Two steel tubes slide in each other to set the height of a bench's seat, and something must guide them at the mouth of the outer one. The outer tube is a flat oval, 80 x 40 mm outside and 76 x 36 inside. The inner one is 70 x 30 outside and slides 106 mm.

Measured from the mouth, an M10 stop screw enters through the middle of one wide flat side, 16 mm down, and reaches into a slot in the inner tube.

Further down, a spring pin must drop into holes in the inner tube, so it can't wander much. The joint is moved by hand and never oiled, and sweat and chalk dust reach it. 2,000 a year.

A dry, dusty slide between two steel tubes wants a plastic liner. PA6 slides without oil and can be moulded to the odd oval shape.

The skirt goes 32 mm into the outer tube, with 0.15 mm of room a side at the mouth. A 3 mm flange, as large as the tube's outside, covers the tube's edge and stops the sleeve from sliding in.

The bore has 0.25 mm of play a side round the inner tube. That is tightest at the mouth: bore and skirt both have 0.5 degrees of draft, so the wall goes from 2.6 mm there to about 2 mm at the inner end, and the part leaves its mould.

An 11 mm hole, 16 mm below the mouth in one flat side, is drilled after moulding. The stop screw passes through it and so keeps the sleeve from being drawn out with the inner tube.

CAD program (FreeCAD, mm):

```python
"""Guide sleeve."""

import math

import FreeCAD as App
import Part
from FreeCAD import Vector

FRAME_OVAL, LIGHT_OVAL = [(80, 40, wall) for wall in (2.5, 2)]
INNER_OVAL = (70, 30, 2)
NOSE = FRAME_OVAL[1] / 2
SLIP = 0.3  # play of the skirt in the outer tube, both sides together
FORK_H = 60
OUTER_L = 180
SLEEVE_L = 32
SLEEVE_FLANGE = 3
SLEEVE_PLAY = 0.25
STOP_AT = 224
STOP_SLOT = 11


def oval(width, depth, height):
    """Straight oval, up from z = 0."""
    r = depth / 2
    x = width / 2 - r
    outline = Part.Wire([
        Part.LineSegment(Vector(-x, -r, 0), Vector(x, -r, 0)).toShape(),
        Part.Arc(Vector(x, -r, 0), Vector(x + r, 0, 0), Vector(x, r, 0)).toShape(),
        Part.LineSegment(Vector(x, r, 0), Vector(-x, r, 0)).toShape(),
        Part.Arc(Vector(-x, r, 0), Vector(-x - r, 0, 0), Vector(-x, -r, 0)).toShape(),
    ])
    return Part.Face(outline).extrude(Vector(0, 0, height))


def tapered_oval(width, depth, height, taper):
    """Oval down from z = 0, narrowing by taper degrees on every side."""
    r = depth / 2
    x = width / 2 - r
    r_end = r - height * math.tan(math.radians(taper))
    profile = Part.makePolygon([
        Vector(-x, -r, 0),
        Vector(-x, r, 0),
        Vector(-x, r_end, -height),
        Vector(-x, -r_end, -height),
        Vector(-x, -r, 0),
    ])
    middle = Part.Face(profile).extrude(Vector(2 * x, 0, 0))
    ends = []
    for cx, turn in ((x, -90), (-x, 90)):
        base = Vector(cx, 0, -height)
        end = Part.makeCone(r_end, r, height, base, Vector(0, 0, 1), 180)
        end.rotate(base, Vector(0, 0, 1), turn)
        ends.append(end)
    return middle.multiFuse(ends).removeSplitter()


def sleeve_moulding():
    width, depth, wall = LIGHT_OVAL
    flange = oval(width, depth, SLEEVE_FLANGE)
    sleeve = tapered_oval(
        width - 2 * wall - SLIP, depth - 2 * wall - SLIP, SLEEVE_L, 0.5
    )
    bore = (INNER_OVAL[0] + 2 * SLEEVE_PLAY, INNER_OVAL[1] + 2 * SLEEVE_PLAY)
    flange_bore = oval(*bore, SLEEVE_FLANGE)
    sleeve_bore = tapered_oval(*bore, SLEEVE_L, -0.5)
    return flange.fuse(sleeve).cut(flange_bore).cut(sleeve_bore)


stop_hole = Part.makeCylinder(
    STOP_SLOT / 2,
    NOSE,
    Vector(0, -NOSE, STOP_AT - FORK_H - OUTER_L),
    Vector(0, 1, 0),
)

result = sleeve_moulding().cut(stop_hole).removeSplitter()
Part.show(result)
```
